One disposable tip goes into the box with every 1000 µL pipette, so 50,000 a year. It is the only part that touches the sample, and it is used once.

It wedges on a cone that is Ø6.8 at its end and widens 0.07 mm in diameter per mm; the cone enters 9 mm. Users stab it on with up to 50 N. An ejector ring, Ø7.9 inside and Ø9.4 outside, pushes on its upper edge with up to 40 N.

Before use it hangs by its upper end in a rack hole of Ø7.9, and should stand upright there so that the cone finds it.

A careless fill can draw 1253 µL, and none of it may reach the cone. The tip must touch the bottom of a tube 14 mm in bore and 115 mm deep; the pipette's neck above the tip is slim for only 40 mm. It must be clear enough to see the liquid, and stand 121 °C.

Volume and reach set the length. At 88.5 mm, with the 40 mm neck, the tip reaches well past 115 mm, and it holds 1275 µL below the cone, 22 µL more than the worst fill.

Medical PP is clean, clear in thin walls and autoclavable. The tip is injection moulded on a polished core. The wall is 0.35 mm over most of the length, and the opening is Ø0.8.

The mouth is Ø7.4 with the cone's own taper, so the two touch along nearly the whole 9 mm with about 0.02 mm of stretch on the diameter. A collar, Ø8.3 to 8.5, stiffens this zone. Its top gives the ejector ring a 0.3 mm wide contact: 40 N over 7.7 mm² is 5 MPa.

The collar's lower edge is the shoulder that hangs in the rack. Six thin ribs below it reach almost Ø7.9, so they centre the tip in the hole without a thick wall.

CAD program (OpenSCAD, mm):

```openscad
// Tip. Holds 1275 uL under the cone; a fill from the second stop draws 1160 at the 1000 setting, and 1253 at worst.

$fn = 96;

SEAM = 190;  // the handle's lower rim above the tip's end; CONE_Z counts from this rim, all heights in the profiles from the tip's end
CONE_Z = -110.5;
TAPER = 0.07;
TAPER_L = 13;
TIP_SEAT = 9;
TIP_MOUTH = 7.4;
TIP_COLLAR = 8.5;
TIP_L = SEAM + CONE_Z + TIP_SEAT;

shoulder = TIP_L - TIP_SEAT;
inner = (TIP_MOUTH - TAPER * TAPER_L) / 2;
eps = 0.01;

// Revolves a profile of (radius, height) about Z.
module spin(points) {
    rotate_extrude() polygon(points);
}

// Runs eps into the collar above it.
module rib() {
    rotate([90, 0, 0])
        linear_extrude(height = 0.5, center = true)
            polygon([[3.15, 60], [3.3, 60], [3.93, shoulder - 3],
                     [3.93, shoulder + eps], [3.6, shoulder + eps]]);
}

module tip() {
    union() {
        spin([[0.4, 0], [0.75, 0], [2.65, 43], [3.4, 62], [3.8, shoulder],
              [TIP_COLLAR / 2 - 0.1, shoulder], [TIP_COLLAR / 2, TIP_L], [TIP_MOUTH / 2, TIP_L],
              [inner, TIP_L - TAPER_L], [3.05, 62], [2.3, 43]]);
        for (i = [0:5])
            rotate([0, 0, i * 60]) rib();
    }
}

tip();
```
